- Front ring of a well camera: it takes the landing on the well's floor and keeps five small glasses in the nose.
- Datum: the nose's flat end face, 75 mm across, 304 stainless. The bezel may not exceed that diameter.
- Glasses: 18 mm, just below the face, one on the axis for the lens and four lamps at 22.5 mm radius, at 45, 135, 225 and 315 degrees. Water presses them inward; the bezel only stops them falling out. Each needs a clear view of at least 14 mm.
- Solid steel for fixing lies between the lamps, at 24 mm radius.
- Side knocks up to 2 kN. Silt must not stay trapped before the glasses.
- Submerged to 500 m. 120 a year.

I turn the bezel from 304, the nose's own steel, so the joint makes no galvanic pair. It is 75 mm across and 7 mm high: a 3 mm web lies on the nose, and a 4 mm crown stands ahead of it, so the crown lands and not the glass.

The web has five 16 mm openings. Each overlaps its 18 mm glass by 1 mm all round, which is enough because the water holds the glass in. The crown's inner wall opens from 62 mm at the web to 66 mm at its front.

Four 4.5 mm holes on a 48 mm circle take M4 screws between the lamps. Their 2.2 mm heads stay 1.8 mm behind the crown. The holes leave play round the screws, so one screw may take a whole 2 kN knock: on its 8.78 mm² that is 228 MPa. An A2-70 screw yields in shear at about 260 MPa, so it holds, and I ask for that class.

Four milled notches, 10 mm wide and 3 mm deep, let water and silt out when the probe stands on the floor.

CAD program (FreeCAD, mm):

```python
"""Bezel. The probe lands on its crown; its web keeps the five lower glasses in.

Z = 0 is the crown's front. Z runs up toward the nose, whose end face, the brief's datum, lies at Z = 7.
"""

import math
import FreeCAD as App
import Part
from FreeCAD import Vector

UP = Vector(0, 0, 1)
LEAD_IN = 0.5  # chamfer on the crown's outer edge


def sin(angle):
    return math.sin(math.radians(angle))


def cos(angle):
    return math.cos(math.radians(angle))


def polar(radius, angle):
    return (radius * cos(angle), radius * sin(angle))


def bolt_circle(diameter, count, first=0):
    return [polar(diameter / 2, first + 360 * k / count) for k in range(count)]


PROBE_D = 75
BEZEL_TOP = 7
PORT_MOUTH = 16
DOWN_LAMP_R, DOWN_LAMP_ANGLES = 22.5, range(45, 360, 90)
LAMP_PORTS = [polar(DOWN_LAMP_R, a) for a in DOWN_LAMP_ANGLES]
BEZEL_WEB, BEZEL_BORE = 3, 62
BEZEL_SCREWS = bolt_circle(48, 4)
BEZEL_NOTCH = 10
BEZEL_NOTCH_DEEP = 3
BEZEL_HOLES = [(Vector(x, y, BEZEL_TOP - BEZEL_WEB), 4.5) for x, y in BEZEL_SCREWS]
BEZEL_HOLES += [(Vector(x, y, BEZEL_TOP - BEZEL_WEB), PORT_MOUTH) for x, y in LAMP_PORTS]


def half_section(*points):
    """The (radius, height) outline of a round piece."""
    corners = [Vector(x, 0, z) for x, z in points]
    return Part.Face(Part.makePolygon(corners + corners[:1]))


r, inside, mouth, crown = PROBE_D / 2, BEZEL_BORE / 2, PORT_MOUTH / 2, BEZEL_TOP - BEZEL_WEB
section = half_section((inside + 2, 0), (r - LEAD_IN, 0), (r, LEAD_IN), (r, BEZEL_TOP), (mouth, BEZEL_TOP), (mouth, crown), (inside, crown))
part = section.revolve(Vector(0, 0, 0), UP, 360)

for angle in (0, 90):
    notch = Part.makeBox(2 * PROBE_D, BEZEL_NOTCH, 2 * BEZEL_NOTCH_DEEP, Vector(-PROBE_D, -BEZEL_NOTCH / 2, -BEZEL_NOTCH_DEEP))
    part = part.cut(notch.rotated(Vector(0, 0, 0), UP, angle))

for at, d in BEZEL_HOLES:
    part = part.cut(Part.makeCylinder(d / 2, BEZEL_WEB, at, UP))

result = part.removeSplitter()
Part.show(result)
```
